Five spring-steel tines of a kalimba are held down by one part that lies across them. It must press them onto a stop and stay straight, or their tips will stand at different heights.

- Measured from the part's middle, the tines cross at 0, ±9 and ±18 mm. Each is 4.2 mm wide.
- Under the part every tine has a shallow V, whose inside corner has a 4 mm radius.
- The outer two push up with 93 N each, the inner three with 67 N each.
- Two tapping screws, 2.9 mm in diameter with heads 5.5 mm across, pull it down at ±22.5 mm into wood.
- Sag between the screws: 0.05 mm at most.
- It is in full view and gets touched, in dry rooms.
- Quantity: one a year.

A round bar fits the tines' 4 mm inside corners if it is 8 mm thick, and bright steel bar comes in that size. So the part is sawn from free-cutting steel to 55 mm, which leaves 5 mm beyond each screw. Its ends are rounded to 1 mm, and it is chrome-plated because it is handled.

The tines push with 387 N in all. At mid-span the moment is 193·22.5 - 93·18 - 67·9 ≈ 2,070 N mm, and over a section modulus of 50 mm³ that is 41 MPa. Even with the whole load at the middle, the sag would be FL³/48EI = 0.017 mm.

A screw head can't sit on a round surface. Each screw therefore gets a flat seat, 7 mm across and 2 mm deep, milled into the top, with a 3.2 mm clearance hole through it. Six millimetres of steel remain under the head.

CAD program (OpenSCAD, mm):

```openscad
// Pressure bar.

$fn = 96;

BAR_D = 8;
BAR_L = 55;
BAR_END = 1;
BAR_SCREWS = 45;  // between the two screws
BAR_HOLE = 3.2;  // clearance hole
BAR_SEAT_D = 7;  // spot face
BAR_SEAT = 2;  // and its depth

eps = 0.01;

function row(count, pitch) = [for (k = [0 : count - 1]) (k - (count - 1) / 2) * pitch];

// round bar along x, with rounded ends
module rod() {
    rotate([0, 90, 0])
        rotate_extrude()
            intersection() {
                offset(r = BAR_END)
                    offset(delta = -BAR_END)
                        square([BAR_D, BAR_L], center = true);
                translate([0, -BAR_L / 2 - 1])
                    square([BAR_D, BAR_L + 2]);
            }
}

// screw hole with its spot face, down from the top of the bar
module screw_hole() {
    translate([0, 0, -BAR_D - eps])
        cylinder(d = BAR_HOLE, h = BAR_D + 2 * eps);
    translate([0, 0, -BAR_SEAT])
        cylinder(d = BAR_SEAT_D, h = BAR_SEAT + eps);
}

difference() {
    rod();
    for (x = row(2, BAR_SCREWS))
        translate([x, 0, BAR_D / 2])
            screw_hole();
}
```
